Two rollers at the front of a pool cleaner scrub tiles and liner, and the owner must be able to renew their scrubbing surface by hand from below while both ends of the roller stay mounted. The roller's core is 128 mm long, 48 mm across at its inner end and narrows by 0.6° per side; along it run two ribs, 2.2 high, 5 wide at the inner end and 2.1 at the outer, 49° apart and leaning 25° toward each other. Its axis is 47.5 mm above the ground under an arch of 49.2 mm radius, and it turns at 72 rpm while the ground passes at 11 m/min. Chlorinated water and sun act on it, and 40,000 a year are needed.

With both ends of the core held, a closed sleeve can't come off. This one is open along a 1.5 mm seam midway between the two ribs. It is wrapped round the core, and pockets beside the seam hook on the leaning ribs. The bore is 1.1 mm smaller than the core, a stretch of about 2%, which keeps it tight.

EPDM withstands chlorine and sun and can be stripped from the mould along its fins. The sleeve is 127 mm long and 56 across. It carries 22 fins that taper from 3.4 mm to 1.2, so they bend mostly near the tip.

The tips are moulded at 48 mm radius, and the stretch over the core moves them out by about 0.5. So they press about 1 mm into the ground and clear the arch by about 0.7 mm. Four rings of slits, 11 mm deep, part each fin into five fingers, which can follow tile joints separately. Steel in the slits would bar the fins' way out of the mould, so they are ground in afterwards, with the sleeve on a mandrel.

CAD program (CadQuery, mm):

```python
"""Brush."""

import math
import cadquery as cq


def sin(angle):
    return math.sin(math.radians(angle))


def cos(angle):
    return math.cos(math.radians(angle))


def tan(angle):
    return math.tan(math.radians(angle))


def polar(centre, radius, angle):
    return centre[0] + radius * cos(angle), centre[1] + radius * sin(angle)


SIDES = (-1, 1)  # right, left
DRAFT = 1
RIB_DRAFT = 0.6
WHEELBASE, SLOPE = 312, 12
IDLER = (39, 39)
WHEEL = polar(IDLER, WHEELBASE, SLOPE / 2)
MODULE = 2
RING_TEETH = 51
ROLLER_TEETH = 19
ROLLER_ANGLE = -49
ROLLER = polar(WHEEL, MODULE * (RING_TEETH - ROLLER_TEETH) / 2, ROLLER_ANGLE)
FINS, FIN_ROOT, FIN_TIP = 22, 3.4, 1.2
SCRUB = 0.5  # as moulded, the fins reach so far below the ground's level; the stretch over the core adds about 0.5
BRUSH_R = ROLLER[1] + SCRUB
ROLLER_LENGTH = 128
CORE_D = 48
SLEEVE_D, SLEEVE_GRIP, SLEEVE_SEAM = 56, 1.1, 1.5
FIN_SEGMENTS, SLIT_WIDTH, SLIT_DEPTH = 5, 1.5, 11
HOOK_RIB_HEIGHT, HOOK_RIB_WIDTH, HOOK_RIB_LEAN = 2.2, 5, 25


def core_radius(z):
    return CORE_D / 2 - z * tan(RIB_DRAFT)


SEAM_ANGLE = 180 / FINS  # between two fins


def core_keys(grow=0):
    """Two ribs that lean toward the brush's seam, under the second fin on each side of it."""
    def profile(z, side):
        hook, back = HOOK_RIB_WIDTH / 2 + grow - z * tan(DRAFT), -HOOK_RIB_WIDTH / 2 - grow + z * tan(RIB_DRAFT / 2)
        corners = ((-1, hook), (HOOK_RIB_HEIGHT + grow, hook), (HOOK_RIB_HEIGHT + grow, back), (-1, back))
        points = [cq.Vector(core_radius(z) + h, -side * (v + h * tan(HOOK_RIB_LEAN)), z) for h, v in corners]
        return cq.Wire.makePolygon(points, close=True)

    return [
        cq.Workplane(obj=cq.Solid.makeLoft([profile(z, side) for z in (0, ROLLER_LENGTH)], True))
        .rotate((0, 0, 0), (0, 0, 1), SEAM_ANGLE * (1 + 3 * side))
        for side in SIDES
    ]


def brush_slits():
    length = ROLLER_LENGTH - 1
    return [
        cq.Workplane("XY", origin=(0, 0, length * k / FIN_SEGMENTS - SLIT_WIDTH / 2))
        .circle(BRUSH_R + 2)
        .circle(BRUSH_R - SLIT_DEPTH)
        .extrude(SLIT_WIDTH)
        for k in range(1, FIN_SEGMENTS)
    ]


length, hub = ROLLER_LENGTH - 1, SLEEVE_D / 2
fin = (
    cq.Workplane("XY")
    .polyline([(hub - 0.5, -FIN_ROOT / 2), (BRUSH_R, -FIN_TIP / 2), (BRUSH_R, FIN_TIP / 2), (hub - 0.5, FIN_ROOT / 2)])
    .close()
    .extrude(length)
)
brush = cq.Workplane("XY").circle(hub).extrude(length)
for k in range(FINS):
    brush = brush.union(fin.rotate((0, 0, 0), (0, 0, 1), 360 * k / FINS))

# Slits part the fins into fingers. The sleeve is open along a seam and is stretched round the core from one hooked rib to the other,
# so that the owner peels it off and wraps on a new one from below
bore_r = (CORE_D - SLEEVE_GRIP) / 2
bore = cq.Workplane(obj=cq.Solid.makeCone(bore_r, bore_r - length * tan(RIB_DRAFT), length))
seam = cq.Workplane("XY").box(hub + 1, SLEEVE_SEAM, length, centered=(False, True, False))
for tool in (
    *brush_slits(),
    bore.rotate((0, 0, 0), (0, 0, 1), SEAM_ANGLE),
    *core_keys(0.1),
    seam.rotate((0, 0, 0), (0, 0, 1), SEAM_ANGLE),
):
    brush = brush.cut(tool)

result = brush
```
